Datum: the axis of an upright post.
- Foot between a bridge post and a steel cabinet deck.
- Above: an aluminium post, 80 mm square, with M8 threads 20 mm deep in its end at ±20 mm in both directions.
- Below: M6 threads in the deck at ±51 mm in both directions. The deck isn't flat, so 2 mm peelable shims, 22 mm across, lie at each screw.
- The bridge has to be set parallel to another one: at least 1 mm of sideways adjustment either way.
- Room: 65 mm from the axis toward a cable opening.
- Moment at the foot: 122 N m.
- 80 a year.

The post is screwed on from below and the plate is screwed down from above, so the M8 heads must disappear into the underside. Their counterbores are 8.5 mm deep. In 15.88 mm plate that leaves 7.4 mm under each head, and an M8 x 25 screw then reaches 17.6 mm into the post.

The outline is 125 mm square, inside the 65 mm limit. It leaves 11.5 mm from each deck screw to the edge, enough for a thick 17 mm washer.

The deck holes are 9 mm for M6 screws. That gives 1.5 mm of adjustment every way, and the thick washers bridge the gap.

Strength isn't the issue. On the side that is pulled up, about 600 N at each of two deck screws, 31 mm from the M8 screws that hold the post, bends the plate with 9 MPa across the M8 counterbores. I mill it from 6061 plate: both sets of holes come from one set-up each, and no weld pulls it out of flat.

The model, in CadQuery:

```python
"""Post plate."""

import cadquery as cq

T16 = 15.88
CLEAR = {3: 3.4, 4: 4.5, 5: 5.5, 6: 6.6, 8: 9, 10: 11}
COUNTERBORE = {3: 6.5, 4: 8, 5: 10, 6: 11, 8: 14}
SLOT_PITCH = 40
POST_PLATE = 125
POST_PLATE_HOLES = [(x, y) for x in (-51, 51) for y in (-51, 51)]
POST_PLATE_HOLE = 9  # the bridges are set parallel in these holes and levelled on shims

plate = (
    cq.Workplane("XY")
    .box(POST_PLATE, POST_PLATE, T16, centered=(True, True, False))
    .edges("|Z")
    .fillet(2)
    .faces(">Z")
    .workplane()
    .pushPoints(POST_PLATE_HOLES)
    .hole(POST_PLATE_HOLE)
    .faces("<Z")
    .workplane()
    .rarray(SLOT_PITCH, SLOT_PITCH, 2, 2)
    .cboreHole(CLEAR[8], COUNTERBORE[8], 8.5)
)

result = plate
```
